Rain must not get under the cover on top of a drone's hub, which works outdoors from -20 to 50 °C. The part seals the cover's flat octagonal flange to a flat metal plate. Measured from the hub's centre, the flange runs out to 205 mm at its flats, with 36 mm corner radii, and the inside of the cover's wall lies at 185.5 mm, with 24 mm radii. Thirty-two M4 screws hold the flange, four to a flat, 198 mm out and 21 and 63 mm to each side of the flat's middle; each passes through a spacer 7 mm across and 2 mm high that sets the gap. The flange is only 2 mm of plastic, so the seal must not push hard. We need 30 a year.

The spacers fix the gap at 2 mm, so the seal only has to be thicker than that and soft. I use 3 mm closed-cell foam: it is squeezed by a third, soaks up no water and follows small waves in the thin flange between screws up to 42 mm apart.

The outline repeats the flange and the opening repeats the cover's inside, which leaves a band 19.5 mm wide at the flats. The holes are 7.2 mm, so each spacer drops through with 0.1 mm all round and stands on the metal, not on foam. That leaves 3.4 mm of foam outside each hole and 8.9 mm inside it, where the seal does most of its work.

It is laser-cut in one piece from sheet, which needs no die for 30 a year and leaves no joint to leak.

The part in CadQuery (millimetres):

```python
"""Dome gasket."""

import math

import cadquery as cq

BOTH = (1, -1)
ARM_COUNT = 8
ARM_STEP = 360 / ARM_COUNT
DOME_ROWS = [(188, 0), (186, 26), (125, 60)]  # to the flats, height
DOME_WALL = 2.5
DOME_BRIM = 205
DOME_CORNER = 24
DOME_SCREW = (198, (21, 63))  # from the centre, to each side of a flat's middle
GASKET_T = 3
GASKET_SPACER = 7


def octagon(to_flats, corner):
    return (
        cq.Workplane("XY")
        .transformed(rotate=(0, 0, ARM_STEP / 2))
        .polygon(8, 2 * to_flats / math.cos(math.pi / 8))
        .extrude(GASKET_T)
        .edges("|Z")
        .fillet(corner)
    )


def around(points, count=ARM_COUNT, start=0):
    """The points, repeated round the z axis."""
    turns = [math.radians(start + 360 / count * k) for k in range(count)]
    return [
        (x * math.cos(a) - y * math.sin(a), x * math.sin(a) + y * math.cos(a))
        for a in turns
        for x, y in points
    ]


DOME_SCREWS = around([(DOME_SCREW[0], s * y) for y in DOME_SCREW[1] for s in BOTH])

screw_holes = (
    cq.Workplane("XY")
    .pushPoints(DOME_SCREWS)
    .circle(GASKET_SPACER / 2 + 0.1)
    .extrude(GASKET_T)
)

gasket = (
    octagon(DOME_BRIM, DOME_CORNER + 12)
    .cut(octagon(DOME_ROWS[0][0] - DOME_WALL, DOME_CORNER))
    .cut(screw_holes)
)

result = gasket
```
